- Holds a 10 mm thermoplastic tube in a push-in port (ISO 14743). The tube goes in by hand, must not pull out, and comes free when a release ring is pressed. The part also pushes that ring back.
- Depths run inward from the end of the retaining sleeve.
- Sleeve end: flat between 12.8 and 13.2 mm diameter, then sloping away to 0.4 mm behind the datum at 14.2 mm.
- Surrounding body: 14.4 mm bore with a floor at depth 0.25. The floor has a 13 mm opening down to 1.0, which narrows to 11 mm at 1.9.
- Release ring: its tip is 11 mm in diameter, at depth 0.2 at rest and 1.0 when pressed.
- Pull at 21 bar: 78.5 mm² × 2.1 MPa = 165 N, taken by the sleeve.
- Tubes are changed often. Dry cabinet, 5 to 50 °C.
- 40,000 a year.

The tube must slide in easily and lock when pulled, so eight teeth lean inward at 55° from a flat rim. Their tips stand on a 9.6 mm circle, and a 10 mm tube bends each out by 0.2 mm. Pulling drags the tips back and digs them in, with 165 / 8 = 21 N on each tooth at 21 bar.

The rim does the springing. The teeth are only 1.6 mm wide, which leaves 3.6 mm of rim between them free to twist. As they spread, the rim's outer edge rocks back into the space beside the sleeve's sloping end. The bends start at 12.8 mm diameter, where the sleeve's flat begins, so the pull goes straight into the sleeve.

Hard 301 strip, 0.2 mm thick, springs back after each tube change and has edges harder than the tube. Hard strip cracks in a tight bend, so the inside radius is 0.8 mm, four times the thickness. A progressive die frees the teeth, forms them all and blanks the 14.3 mm rim, which suits 40,000 a year.

The model, in OpenSCAD:

```openscad
// Grip ring. The rim is the spring: it twists between the narrow teeth as they spread

$fn = 96;
eps = 0.01;

GRIP_T = 0.2;
GRIP_D = 14.3;
GRIP_RIM = 6.6;
GRIP_ROOT = 6.4;
GRIP_BEND = 0.8;
TEETH = 8;
TOOTH_W = 1.6;
TOOTH_L = 1.35;
TOOTH_ANGLE = 55;

BEND_STEP = TOOTH_ANGLE / 22;

// Point at radius r and angle a of the bend, then l along the tangent
function bend(r, a, l = 0) = [
    GRIP_ROOT - r * sin(a) - l * cos(a),
    GRIP_BEND + GRIP_T - r * cos(a) + l * sin(a)
];

module tooth() {
    rotate([90, 0, 0])
        linear_extrude(TOOTH_W, center = true)
            polygon(concat(
                [[GRIP_RIM + eps, 0]],
                [for (i = [0 : 22]) bend(GRIP_BEND + GRIP_T, i * BEND_STEP)],
                [
                    bend(GRIP_BEND + GRIP_T, TOOTH_ANGLE, TOOTH_L),
                    bend(GRIP_BEND, TOOTH_ANGLE, TOOTH_L)
                ],
                [for (i = [22 : -1 : 0]) bend(GRIP_BEND, i * BEND_STEP)],
                [[GRIP_RIM + eps, GRIP_T]]
            ));
}

module ring() {
    linear_extrude(GRIP_T)
        difference() {
            circle(GRIP_D / 2);
            circle(GRIP_RIM);
        }
    for (i = [0 : TEETH - 1])
        rotate([0, 0, (i + 0.5) * 360 / TEETH])
            tooth();
}

ring();
```
